- Two posts in a robot's ball feeder pass up through a plate. Each needs a tie to that plate, and this is it.
- Datum: the line where the post's rear face would meet the plate's top. The faces are square to each other.
- Post: 30 mm wide, with an M5 thread 15 mm above the plate.
- Plate: an M5 thread 15 mm behind the post's face.
- M5 washers, 10 mm across, are to hand.
- Post and plate are located by other parts, so the threads may be up to 1 mm out of place.
- Load per post, with the feeder's motor stalled: 86 N backwards and 86 N upwards.
- Two a year.

Two square faces with one screw in each call for a piece of angle. I take 25.4 mm angle in 6061-T6 with a 3.2 mm wall, sawn 25 mm long so that it stays within the post's width.

Both holes lie 15 mm from the corner. They are 7 mm, not the usual 5.5, because post and plate are already located elsewhere. The clip must take up 1 mm of error without forcing them. The 10 mm washers still cover the holes, and friction holds once the screws are tight.

Each 86 N load bends the corner over 11.8 mm. Across the full 25 mm width that gives about 24 MPa, so both together stay below 50 MPa.

Sawing and jig drilling finish the piece, and the same clip fits either post.

The part in CadQuery (millimetres):

```python
"""Upright clip."""

import cadquery as cq

INCH = 25.4
WALL = 3.2
CLIP_HOLE = 15
CLIP_BORE = 7


def angle_bar(length, leg):
    """Stock angle along x, its legs along +y and +z."""
    return (
        cq.Workplane("YZ")
        .polyline([(0, 0), (leg, 0), (leg, WALL), (WALL, WALL), (WALL, leg), (0, leg)])
        .close()
        .extrude(length / 2, both=True)
    )


piece = (
    angle_bar(25, INCH)
    .copyWorkplane(cq.Workplane("XY"))
    .moveTo(0, CLIP_HOLE)
    .circle(CLIP_BORE / 2)
    .cutBlind(WALL)
    .copyWorkplane(cq.Workplane("XZ"))
    .moveTo(0, CLIP_HOLE)
    .circle(CLIP_BORE / 2)
    .cutBlind(-WALL)
)

result = piece
```
